This is the tyre for a light indoor rover that drives on tables and hard floors.

- It fits a plastic rim 48 mm in diameter and 8 mm wide. Around the rim's middle runs a ridge 2 mm wide at its foot and 0.6 mm high.
- The rolling diameter, once fitted, is to be 59 to 60 mm.
- Pupils stretch it on and off by hand, and it must not creep off sideways when the rover spins on the spot.
- It carries up to 8 N and must grip well enough to push the rover over 1 mm joints.
- It must not mark tables.
- Two per rover make 10,000 a year.

Grip without marks, and easy stretching, suggest silicone. At this size it can be compression moulded as a closed ring.

The bore is 46.9 mm, so the tyre sits on the rim with 2.3% stretch and needs no glue. A groove inside, 2 mm wide and 0.6 mm deep, takes the rim's ridge and stops the tyre walking sideways. To pass the ridge it stretches by 5%, which fingers manage. The same elasticity lets it strip off the mould's core.

It is moulded at 59 mm outside, and the stretch carries it to just under 60 mm.

The tread is a flat band 5.4 mm wide, and its rounded shoulders fall away by 1.4 mm to the 8 mm wide sides. Across the tread run 160 grooves, 0.55 mm wide and 0.5 mm deep, whose edges help at joints. Grip on dusty floors remains to be tested.

CAD program (build123d, mm):

```python
"""Tyre."""

from build123d import *

TYRE_D, TYRE_W, TYRE_STRETCH = 59, 8, 0.55  # the tyre is moulded 2.3% under the rim, and drawn unstretched
TREAD_W, TREAD_RIBS, GROOVE_W, GROOVE_DEPTH, SHOULDER_DROP = 5.4, 160, 0.55, 0.5, 1.4
RIM_D = 48
BEAD_W, BEAD_H = 2, 0.6  # ridge that keeps the tyre on
SIDES = (1, -1)  # the tyre's two sides, toward +z and -z along its axis


def corners(sketch, *points):
    """The corners of a sketch that lie nearest to these points."""
    return [sketch.vertices().sort_by_distance((*p, 0))[0] for p in points]


bore, crown = RIM_D / 2 - TYRE_STRETCH, TYRE_D / 2
half = [(bore + BEAD_H, BEAD_W / 2 - BEAD_H / 2), (bore, BEAD_W / 2), (bore, TYRE_W / 2 - 0.2), (crown - SHOULDER_DROP, TYRE_W / 2), (crown, TREAD_W / 2)]
with BuildPart() as tyre:
    with BuildSketch(Plane.XZ) as section:
        Polygon(*[(r, -z) for r, z in half], *reversed(half), align=None)
        fillet(corners(section, *[(crown - SHOULDER_DROP, s * TYRE_W / 2) for s in SIDES]), SHOULDER_DROP)
    revolve(axis=Axis.Z)
    with PolarLocations(crown, TREAD_RIBS, start_angle=180 / TREAD_RIBS):
        Box(2 * GROOVE_DEPTH, GROOVE_W, TYRE_W, mode=Mode.SUBTRACT)

result = tyre.part
```
